- Outer frame of a cooking grate in a smoker; two grates lie side by side in the barrel. 40,000 a year.
- Datum: the grate's middle.
- Bars: thirteen straight 3 mm wires, 266 mm long, running front to back at 18 mm pitch, the seventh on the middle. They are welded on top of the frame.
- It rests loose on two shelves, at front and rear, each from 114 to 138 mm from the middle. Above the shelves, hemmed edges leave 272 mm free between them.
- End stops 526 mm apart hold both grates.
- Load: at worst all 80 N of food on one grate.
- Touches food; gets hot, greasy and scrubbed, and is lifted out by hand.

The frame is one mild steel wire, 4 mm thick, bent into a rectangle of 260 x 266 mm. Two of them fill 520 of the 526 mm between the stops, and each has 3 mm at front and rear, so they lift out without jamming.

The front and rear runs lie on the shelves for their whole length, and the bars bring the food's weight straight onto them. The wire hardly bends, so 4 mm is ample.

A closed rectangle normally needs a butt weld, which must then be dressed. I put the wire's two ends in the middle of the front run, 0.2 mm apart, directly under the seventh bar. Welding that bar on bridges the gap, so the joint costs no extra step.

The corners are bent to a 10 mm radius, easy on hands and on the bender. Chrome goes on after the bars are welded, for food and cleaning.

CAD program (CadQuery, mm):

```python
"""Grate frame."""

import cadquery as cq

GRATE_W = 260
GRATE_DEPTH = 266
FRAME_D, FRAME_BEND, FRAME_GAP = 4, 10, 0.2  # the middle bar is welded across the gap

x, y = (GRATE_W - FRAME_D) / 2, (GRATE_DEPTH - FRAME_D) / 2
radius = FRAME_BEND

path = (
    cq.Workplane("XY")
    .moveTo(FRAME_GAP / 2, -y)
    .lineTo(x - radius, -y)
    .tangentArcPoint((radius, radius))
    .lineTo(x, y - radius)
    .tangentArcPoint((-radius, radius))
    .lineTo(-x + radius, y)
    .tangentArcPoint((-radius, -radius))
    .lineTo(-x, -y + radius)
    .tangentArcPoint((radius, -radius))
    .lineTo(-FRAME_GAP / 2, -y)
)

result = (
    cq.Workplane("YZ", origin=(FRAME_GAP / 2, -y, 0))
    .circle(FRAME_D / 2)
    .sweep(path)
)
```
